Where each landing leg of a drone meets its skid, we need a joint that is bonded once and then left alone.

Heights are from the ground.
- The leg comes down vertically. It is a 20 mm tube that ends at 22 mm.
- The skid is a 12 mm tube, horizontal, with its axis at 13 mm. It crosses the leg's axis and runs on both ways.
- Rubber caps at the skid's ends, 26 across and about 118 mm from the leg's axis, must touch the ground before this part does.

In a hard landing up to 1,040 N comes up through the joint. It stands in wet grass and grit. Four go on each craft, 320 a year. Keep it light, since it hangs at the end of a springy leg.

A cup for the leg with a cross hole for the skid does both jobs in one round piece, so I turn it from 6061-T6 bar and drill it across.

It stands 66 mm high, with its base 1 mm over the ground so that the caps touch first. In a hard landing the slim skid bends by more than that, and the base then stands on the ground itself. The leg's bore is 20.2 and 45 mm deep, for a long glue joint. The leg stops on a ledge, so every leg ends at the same height, and landing loads pass by contact, not through the glue.

Outside, the cup tapers from 25 mm near the skid to 21.8 at the rim. There the wall is only 0.8 mm, which saves mass and softens the step in stiffness where the leg comes out.

Below the ledge the inside is bored to 18 mm, down to a 3 mm floor. The skid passes through this hollow in a 12.2 mm hole, and is bonded in both walls.

CAD program (build123d, mm):

```python
"""Foot. z = 0 is its base, 1 mm over the ground."""

import math
from build123d import *

LEG_D = 20
SKID_Z = 13
SKID_D = 12
FOOT_Z, FOOT_H, FOOT_SEAT = 1, 66, 21
FOOT_OUTSIDE = [(10.9, FOOT_H), (12.5, 20), (12.5, 0, -1)]
FOOT_INSIDE = [(LEG_D / 2 + 0.1, FOOT_H), (LEG_D / 2 + 0.1, FOOT_SEAT), (9, FOOT_SEAT), (9, 3), (0, 3)]
CUT = Mode.SUBTRACT


def blended(corners, closed=True):
    """Each corner as its points: one if sharp, two for a chamfer, three for an arc."""
    runs = []
    for k, corner in enumerate(corners):
        here = Vector(*corner[:2])
        if len(corner) == 2 or not closed and k in (0, len(corners) - 1):
            runs.append((here,))
            continue
        back, on = ((Vector(*corners[j % len(corners)][:2]) - here).normalized() for j in (k - 1, k + 1))
        half, size = math.acos(back.dot(on)) / 2, corner[2]
        if size < 0:
            runs.append((here - back * size, here - on * size))
        else:
            leg = size / math.tan(half)
            runs.append((here + back * leg, here + (back + on).normalized() * (size / math.sin(half) - size), here + on * leg))
    return runs


def outline(corners, plane=Plane.XY):
    runs = blended(corners)
    with BuildSketch(plane) as sketch:
        with BuildLine():
            for run, following in zip(runs, runs[1:] + runs[:1]):
                if len(run) > 1:
                    (Line if len(run) == 2 else ThreePointArc)(*run)
                if (run[-1] - following[0]).length > 1e-6:
                    Line(run[-1], following[0])
        make_face()
    return sketch.sketch


with BuildPart() as foot:
    revolve(outline([*FOOT_OUTSIDE, (0, 0), *FOOT_INSIDE[::-1]], Plane.XZ), Axis.Z)
    with Locations((0, 0, SKID_Z - FOOT_Z)):
        Cylinder(SKID_D / 2 + 0.1, 2 * LEG_D, rotation=(90, 0, 0), mode=CUT)

result = foot.part
```
